- The back half of a white robot head, always in view.
- Datum: the centre of the neck's joints, z up, face toward -y.
- Front half: meets it at y -16.5, 146 wide, z 6.3 to 98.3, with a lip 2 mm long that enters this part. Four 2.6 mm screws come from behind at x ±58, z 17.8 and 86.8.
- Neck: a collar 53 wide rises through the underside to z 19. Its posts stand at x ±32, y -8, z 11 and x ±24.5, y 20, z 15.5, screwed from below.
- Antennas: hubs 20 across turn at x ±55.4, y 38, z 73.7, on axes 24° outward and 6° upward from straight back; a shaft 7.4 thick comes through.
- Inside, each antenna drive is screwed to a face at y 31, at x ±20, z 55 and 76 (2.6 mm screws). Its torque reaches 0.21 N m.
- 10,000 a year.

The part is a deep visible cup, moulded in white ABS with 2.2 mm walls and pulled straight back. It is 59 mm deep and narrows all the way, which gives draft. The gate sits in a shallow dimple in the middle of the back. Its mark is a 2.4 mm pip that ends level with the surface, so it must be trimmed no higher than that.

A turret under each hub follows the slanted axis at its face but runs straight forward into the shell, so it needs no slide. Its face stays 0.5 mm from the hub, and a 10 mm hole clears the shaft.

The closing screws sit deep in 5.3 mm wells. Where a well breaks through the curved skin, a round notch avoids a feather edge. Four bosses end at y 31 for the antenna drives. One slide forms the neck's slot and its screw holes, which face down.

The part in CadQuery (millimetres):

```python
"""Head rear."""

import math
import cadquery as cq

WALL = 2.2  # shells
PLATE = 2  # inner mouldings
DRAFT = 1
FINE_DRAFT = 0.6  # ribs, bosses and bores
LIP_HIGH, LIP_IN, LIP_PLAY = 2, 1.15, 0.15  # the step that locates two shells
LEAD_IN = 0.4
PILOT = {2: 1.6, 2.6: 2.1}  # for thread-forming screws
CLEAR = {2: 2.3, 2.5: 2.8, 2.6: 2.9, 3: 3.4}
BOSS = {2: 4.6, 2.6: 5.8}
SERVO_LONG = 34
HORN_HIGH = 3
HEAD_HALF_WIDE, HEAD_HALF_HIGH, HEAD_Z, HEAD_FULL = 73, 46, 52.3, 4
HEAD_SEAM_Y, BACK_DEEP = -16.5, 59
BACK_CROWN = (4.8, 4.8)  # how full the end is, across and along
BACK_IN = (1.5, 1, 10)  # how far side, top and underside draw in toward the back
HEAD_SCREWS = [(sx * 58, HEAD_Z + sz * 34.5) for sz in (-1, 1) for sx in (-1, 1)]
HEAD_JOIN_Y = HEAD_SEAM_Y + LIP_HIGH + LIP_PLAY
HEAD_RECESS, GATE_DIMPLE, GATE_PIP = 5.3, 4.6, 2.4
MOUTH_Y, MOUTH_WIDE, MOUTH_FLARE, MOUTH_SLOPE = (6.3, 16.7), 3.2, 5, 60  # a lower and an upper screw well open with a land of 0.6 in place of a feather edge
RING_R = 26.5
COLLAR_TOP = 19
COLLAR_PLAY = 0.3
NECK_SCREWS = [(s * x, y, z) for x, y, z in ((32, -8, 11), (24.5, 20, 15.5)) for s in (-1, 1)]  # x, y, height of the seat
HUB_AT = (55.4, 38, 73.7)
HUB_SPLAY = 24
HUB_LIFT = 6
HUB_D = 20
HUB_GAP = 0.5
COUPLING_REACH = 13
COUPLING_D = 7.4
HOLDER_FOLD, HOLDER_SCREWS = 12, [(20, 55), (20, 76)]
X, Y, Z = cq.Vector(1, 0, 0), cq.Vector(0, 1, 0), cq.Vector(0, 0, 1)


def tan(degrees):
    return math.tan(math.radians(degrees))


def group(shapes):
    """Several shapes on one stack, to add or cut together."""
    return cq.Workplane().newObject(shapes)


def peg(at, way, long, d, draft=0.0):
    """A round boss or core that starts with diameter d, and widens by its draft."""
    if draft:
        return cq.Solid.makeCone(d / 2, d / 2 + long * tan(draft), long, cq.Vector(at), way)
    return cq.Solid.makeCylinder(d / 2, long, cq.Vector(at), way)


def pilot(at, way, deep, d):
    """A drafted hole for a thread-forming screw, with a lead-in at its mouth."""
    return peg(at, way, deep, d, -FINE_DRAFT).fuse(peg(at, way, LEAD_IN, d + 2 * LEAD_IN, -45))


def slab(at, way, long, size, draft=0.0, across=X):
    """A rectangle, drawn out along way; it widens by its draft."""
    grow = 2 * long * tan(draft)
    return (
        cq.Workplane(cq.Plane(at, across, way))
        .rect(*size)
        .workplane(offset=long)
        .rect(size[0] + grow, size[1] + grow)
        .loft(ruled=True)
    )


def oval(plane, half, low, high, full):
    """A rounded square, half wide to each side, from low to high; full is 2 for an ellipse."""
    points = []
    for k in range(32):
        s, c = math.sin(k * math.tau / 32), math.cos(k * math.tau / 32)
        reach = (abs(s) ** full + abs(c) ** full) ** (-1 / full)
        points.append(plane.toWorldCoords((half * reach * s, (high + low) / 2 - (high - low) / 2 * reach * c)))
    return cq.Wire.assembleEdges([cq.Edge.makeSpline(points, periodic=True, parameters=list(range(33)))])


def head_section(y, side, top, under, size=1.0):
    middle, half = HEAD_Z + (top - under) / 2, (top + under) / 2 * size
    return oval(cq.Plane((0, y, 0), X, -Y), side * size, middle - half, middle + half, HEAD_FULL)


def head_half(inset=0.0):
    """The head behind its seam."""
    deep, (across, along) = BACK_DEEP - inset, BACK_CROWN
    sizes = [(1 - t**along) ** (1 / across) for t in (0, 0.14, 0.28, 0.42, 0.54, 0.65, 0.74, 0.81)]
    sizes += [0.87, 0.82, 0.76, 0.69, 0.61, 0.52, 0.42, 0.3]
    sections = []
    for size in sizes:
        t = (1 - size**across) ** (1 / along)
        halves = [half - inset - pull * t * t - t * deep * tan(DRAFT) for half, pull in zip((HEAD_HALF_WIDE, HEAD_HALF_HIGH, HEAD_HALF_HIGH), BACK_IN)]
        sections.append(head_section(HEAD_SEAM_Y + deep * t / (1 - sizes[-1] ** across) ** (1 / along), *halves, size))
    return cq.Solid.makeLoft(sections)


def head_step(inset, start, end, draft=0.0):
    insets = [(y, inset - (y - HEAD_SEAM_Y) * tan(draft)) for y in (start, end)]
    return cq.Solid.makeLoft([head_section(y, HEAD_HALF_WIDE - i, HEAD_HALF_HIGH - i, HEAD_HALF_HIGH - i) for y, i in insets], True)


def hub_plane(side, rise=0.0):
    """The underside of an antenna's hub in the head, z along its axis; side -1 is the robot's right."""
    lift, splay = math.radians(HUB_LIFT), math.radians(side * HUB_SPLAY)
    axis = cq.Vector(math.cos(lift) * math.sin(splay), math.cos(lift) * math.cos(splay), math.sin(lift))
    return cq.Plane(cq.Vector(side * HUB_AT[0], *HUB_AT[1:]) + axis * rise, Z.cross(axis), axis)


def collar(play, high):
    """The top of the neck ring, which closes the slot in the underside of the head."""
    r = RING_R + play
    return (
        cq.Workplane("XY")
        .rect(2 * r, 2 * r)
        .extrude(high)
        .edges("|Z and <Y")
        .fillet(r + HEAD_SEAM_Y)
        .edges("|Z and >Y")
        .fillet(r - 0.5)
        .val()
    )


def antenna_boss(side, inset=0.0):
    """The turret that a hub turns on; it runs straight forward into the shell."""
    top, r = hub_plane(side, -HUB_GAP - inset), HUB_D / 2 - 0.2 - inset
    foot = cq.Plane(top.origin - Y * 12, top.xDir, top.zDir)
    return cq.Solid.makeLoft([cq.Workplane(top).circle(r).val(), cq.Workplane(foot).circle(r + 1).val()], True)


def at_foot_of_boss(edge):
    if edge.geomType() != "BSPLINE" or edge.Length() <= 8:
        return False
    middles = [hub_plane(side).toLocalCoords(edge.positionAt(0.5)) for side in (-1, 1)]
    return any(4 < middle.Length < HUB_D and abs(middle.z + HUB_GAP) > 0.5 for middle in middles)


def antenna_hole(side):
    top = hub_plane(side, -HUB_GAP - 1)
    return peg(top.origin - Y * 6, Y, 12, COUPLING_D + 2.6)


def holder_seat(side):
    """How far back the flange of an antenna servo's holder lies."""
    return hub_plane(side).toWorldCoords((side * HOLDER_FOLD, -SERVO_LONG / 4, -COUPLING_REACH - HORN_HIGH + PLATE)).y


def head_recesses(wall=0.0):
    """The wells of the four screws that close the head."""
    return [peg((x, HEAD_JOIN_Y + PLATE - wall, z), Y, BACK_DEEP, HEAD_RECESS + 1.5 * wall, FINE_DRAFT) for x, z in HEAD_SCREWS]


def well_mouth(x, z):
    """A round-ended notch where a screw well runs out through the skin."""
    out = cq.Vector(math.copysign(1, x), 0, math.copysign(tan(MOUTH_SLOPE), z - HEAD_Z)).normalized()
    at = cq.Vector(x, MOUTH_Y[z > HEAD_Z], z) + out * (HEAD_RECESS * 0.75)
    notch = slab(at, Y, 12, (HEAD_RECESS, MOUTH_WIDE), MOUTH_FLARE, out)
    return notch.faces("<Y").edges().sort(lambda edge: edge.Length())[-2:].fillet(MOUTH_WIDE / 2).val()


def neck_screw_holes():
    return [peg((x, y, z - PLATE), -Z, z, HEAD_RECESS, FINE_DRAFT).fuse(peg((x, y, z - PLATE), Z, PLATE, CLEAR[2.6])) for x, y, z in NECK_SCREWS]


back, seat = HEAD_SEAM_Y + BACK_DEEP, holder_seat(1)
holders = [(s * x, z) for x, z in HOLDER_SCREWS for s in (-1, 1)]
pads = [slab((x, y - 4.5, z - 4), Y, 30, (8.6, 7.9), FINE_DRAFT).val() for x, y, z in NECK_SCREWS]
inner = head_recesses(PLATE) + pads + [peg((x, seat, z), Y, back - seat, BOSS[2.6], FINE_DRAFT) for x, z in holders]
mid_wall = head_half(WALL / 2)
gate = peg((0, back, HEAD_Z), -Y, 0.4, GATE_DIMPLE, -30).cut(peg((0, back, HEAD_Z), -Y, 0.4, GATE_PIP))

shell = cq.Workplane(obj=head_half()).union(group([antenna_boss(-1), antenna_boss(1)]))
shell = shell.edges().filter(at_foot_of_boss).fillet(2)
shell = (
    shell.cut(group([head_half(WALL), antenna_boss(-1, PLATE), antenna_boss(1, PLATE)]))
    .union(group([piece.intersect(mid_wall) for piece in inner]))
    .cut(group([head_step(LIP_IN - LIP_PLAY, HEAD_SEAM_Y, HEAD_JOIN_Y, -DRAFT)]))
    .cut(group(head_recesses() + [peg((x, HEAD_JOIN_Y, z), Y, PLATE, CLEAR[2.6]) for x, z in HEAD_SCREWS]))
    .cut(group([well_mouth(x, z) for x, z in HEAD_SCREWS]))
    .cut(group([pilot((x, seat, z), Y, back - seat - WALL, PILOT[2.6]) for x, z in holders]))
    .cut(group([antenna_hole(-1), antenna_hole(1), collar(COLLAR_PLAY, COLLAR_TOP + 2), *neck_screw_holes()]))
    .cut(group([gate]))
)

result = shell
```
